Rinsing water must not creep under the front edge of a drone's tail canopy, where it crosses the flat upper plate. Please close that gap.

The canopy's wall is 1.8 mm thick and ends 0.8 mm above the plate. Seen from above, with y forward from the craft's datum, its outer face runs at y = -289 for x within ±56. It then slants to y = -272 at x = ±80 and goes on level to x = ±175, where the frame ends. The enclosed side lies behind it. There, two screws at x = ±155, y = -280 stand on washers 12 mm across and 1.6 mm thick, on top of the plate.

The canopy comes off for service and must go back without fresh sealant. It is held by M3 screws in thin plastic, so the seal may press only lightly. Fertiliser, sun, -10 to 60 °C. 400 a year.

The gap is 0.8 mm and the canopy can't press hard, so I choose soft closed-cell EPDM foam, 1.2 mm thick. The wall squeezes it by 0.4 mm, a third of its height. Closed cells soak up no water, and EPDM stands sun and fertiliser.

The strip is 5 mm wide. It lies under the 1.8 mm wall with 2.4 mm to spare in front and 0.8 mm behind, so the edge still lands on foam if the canopy sits a little forward. It can't sit back: the wall leans backward by 3° as it rises, and level with the tops of the two washers its inner face, at y = -274.04, already touches their rims. If its edge lands on a washer, it stands 1.6 mm above the plate, clear of the foam.

A straight back edge, at y = -274.75, would run 0.75 mm into these washers, whose rims reach -274. So the strip has a notch for each washer, 1 mm deep and 8 mm long. It clears the rim by 0.25 mm, whichever way the washer turns under its screw, and leaves 1.55 mm of the wall's thickness on foam.

The notch doesn't keep the wall off the washers. For that I ask the frame's designer to file a flat 1 mm deep on the rim of each washer, and to have it held toward the wall while the screw is tightened. The flat then lies at y = -275, almost 1 mm behind the wall.

It follows the wall's bends in one piece from x = -175 to 175. Straight lengths would leave butt joints at the four corners, where water enters first. An adhesive back holds it to the plate when the canopy comes off.

At 400 a year a laser cuts it from sheet without the cost of a die.

The model, in CadQuery:

```python
"""Tail deck seal."""

import math
import cadquery as cq

ARM_Z = 486  # axis of rails, stubs and arms
BOX = 40
PLATE_T = 2
FRAME_TOP = ARM_Z + BOX / 2
DECK_Z = FRAME_TOP + PLATE_T
RAIL_X = 155
RAIL_OUT = RAIL_X + BOX / 2
CANOPY_WALL = 1.8
CANOPY_DRAFT = 3
TAIL_PLAN = [(56, -288), (80, -271), (189, -271), (189, -348)]  # right half, as far back as the seal needs
BEND_R = 14
TAIL_NOTCH = (-298, -260)
DECK_SEAL_T = 1.2
DECK_SEAL_W = 5
SCREW_Y, WASHER_D = -280, 12  # of the two screws behind the wall, on the rails' axes
SEAL_NOTCH_L, SEAL_NOTCH_PLAY = 8, 0.25  # in the strip's back edge, round each washer


def slope(degrees):
    return math.tan(math.radians(degrees))


corners = [(-x, y) for x, y in TAIL_PLAN] + TAIL_PLAN[::-1]
plan = (
    cq.Sketch()
    .polygon(corners + corners[:1])
    .vertices(cq.selectors.BoxSelector((-81, -289, -1), (81, -270, 1)))
    .fillet(BEND_R)
    .reset()
    .wires()
    .val()
)


def canopy_body(inward):
    """The canopy's plan at the deck, so far inside its outer face, as thick as the seal."""
    by = inward + (DECK_Z - ARM_Z) * slope(CANOPY_DRAFT)
    return cq.Workplane("XY").add(plan).toPending().offset2D(-by).extrude(DECK_SEAL_T)


seal = (
    canopy_body(CANOPY_WALL + 0.8 - DECK_SEAL_W)
    .cut(canopy_body(CANOPY_WALL + 0.8))
    .intersect(cq.Workplane("XY").rect(2 * RAIL_OUT, 2 * abs(TAIL_NOTCH[0])).extrude(DECK_SEAL_T))
)

notches = (
    cq.Workplane("XY")
    .pushPoints([(RAIL_X, SCREW_Y), (-RAIL_X, SCREW_Y)])
    .rect(SEAL_NOTCH_L, WASHER_D + 2 * SEAL_NOTCH_PLAY)
    .extrude(DECK_SEAL_T)
)
seal = seal.cut(notches)  # clear of the washers

result = seal
```
